- Keeps splashes out of a robot joint where a plastic cap meets its metal housing; IP54, 0 to 50 °C.
- The housing's rim is flat and slants 25° from square to the joint's axis. Its outer line is a smooth oval, about 163 mm long and 149 mm wide, supplied with the housing drawing. The flat land is 5 mm wide at the sides, 4.6 mm at the high end and 5.2 mm at the low end, measured square to the axis.
- The cap has a 2.5 mm wall. An outer lip covers its first 0.9 mm, runs along the joint's axis and ends 0.4 mm above the land; behind that lip, the wall stands 1.3 mm above the land.
- Three screws pull the cap down, so the closing force must stay low.
- Service staff lift the cap off and put it back. The seal must stay in place on the housing.
- 1000 a year.

Three screws on a plastic cap can't squeeze solid rubber evenly round an oval this long, so I choose soft foam. It is 2 mm thick and closes to 1.3 mm, a squeeze of 35 %, which also takes up unevenness in the cap.

The slanted rim is flat, so the gasket is a flat ring. A steel-rule die cuts it from self-adhesive sheet in one stroke. The adhesive side goes on the housing, where the gasket stays when the cap comes off.

The cap's lip runs along the joint's axis, but the gasket's edge stands square to the slanted rim. So I set that edge 1.1 mm inside the outer line as it runs 0.85 mm above the land, midway between the lip's end and the wall behind it. On the land, the edge then lies 0.8 mm inside the housing's outline at the rim's high end and 1.6 mm at its low end, measured square to the axis. Once the cap is closed, the 0.9 mm lip brushes the soft foam by 0.1 mm at most; on its way down, it pushes aside up to 0.3 mm of the foam's top edge at the low end. The ring is 2.8 mm wide at the sides, 2.6 mm at the high end and 2.9 mm at the low end, measured square to the joint's axis. The cap's wall presses on the outer 1.2 mm at the high end and 1.7 mm at the low end; the rest adds adhesive area on the land.

CAD program (CadQuery, mm):

```python
"""Shoulder cap gasket.

It lies on the housing's land at z = 0. The origin is on the joint's axis, and +x points to the rim's high end.
"""

import math
import cadquery as cq

SEAM_SLANT = 25
SEAM_GAP = 0.4
GASKET, GASKET_ROOM = 2, 1.3  # soft foam, squeezed in a rebate behind the cap's lip
GASKET_INSET = 1.1
GASKET_WIDTH = 2.8

SEAM = 61
CAP_ROWS = ((-85.5, 76.5, 2), (-15, 79, 2), (40, 76.5, 2.05), (104, 68, 2.22))  # height, half width, squareness

SLANT = math.radians(SEAM_SLANT)
SEAM_PLANE = cq.Plane(
    origin=(0, 0, SEAM),
    xDir=(math.cos(SLANT), 0, math.sin(SLANT)),
    normal=(-math.sin(SLANT), 0, math.cos(SLANT)),
)


def polar(radius, angle, z=0.0):
    return cq.Vector(radius * math.cos(math.radians(angle)), radius * math.sin(math.radians(angle)), z)


OUTLINE_ANGLES = range(135, 495, 15)


def squircle(half_width, squareness, angle):
    a = math.radians(angle)
    return half_width / (abs(math.cos(a)) ** squareness + abs(math.sin(a)) ** squareness) ** (1 / squareness)


def between(rows, z):
    """The row at z, on the smooth curve through the given rows."""
    weights = [math.prod((z - b[0]) / (a[0] - b[0]) for b in rows if b is not a) for a in rows]
    return [sum(w * row[i] for w, row in zip(weights, rows)) for i in range(len(rows[0]))]


def on_barrel(rows, angle, z, inset=0.0):
    _, half_width, squareness = between(rows, z)
    return polar(squircle(half_width - inset, max(squareness, 2), angle), angle, z)


def on_seam(angle, inset, lift=0.0):
    """Where the seam's plane, or one that lies this far above it, cuts the barrel."""
    spot = cq.Vector(0, 0, 0)
    for _ in range(7):
        spot = on_barrel(CAP_ROWS, angle, SEAM + lift / math.cos(SLANT) + spot.x * math.tan(SLANT), inset)
    return spot


def seam_outline(inset, lift=0.0):
    """That cut all round, in the seam's own coordinates."""
    points = [SEAM_PLANE.toLocalCoords(on_seam(angle, inset, lift)) for angle in OUTLINE_ANGLES]
    return [(p.x, p.y) for p in points]


outer, inner = [
    seam_outline(inset, (SEAM_GAP + GASKET_ROOM) / 2) for inset in (GASKET_INSET, GASKET_INSET + GASKET_WIDTH)
]
parameters = list(range(len(OUTLINE_ANGLES) + 1))

result = (
    cq.Workplane("XY")
    .spline(outer, periodic=True, parameters=parameters, makeWire=True)
    .spline(inner, periodic=True, parameters=parameters, makeWire=True)
    .extrude(GASKET)
)
```
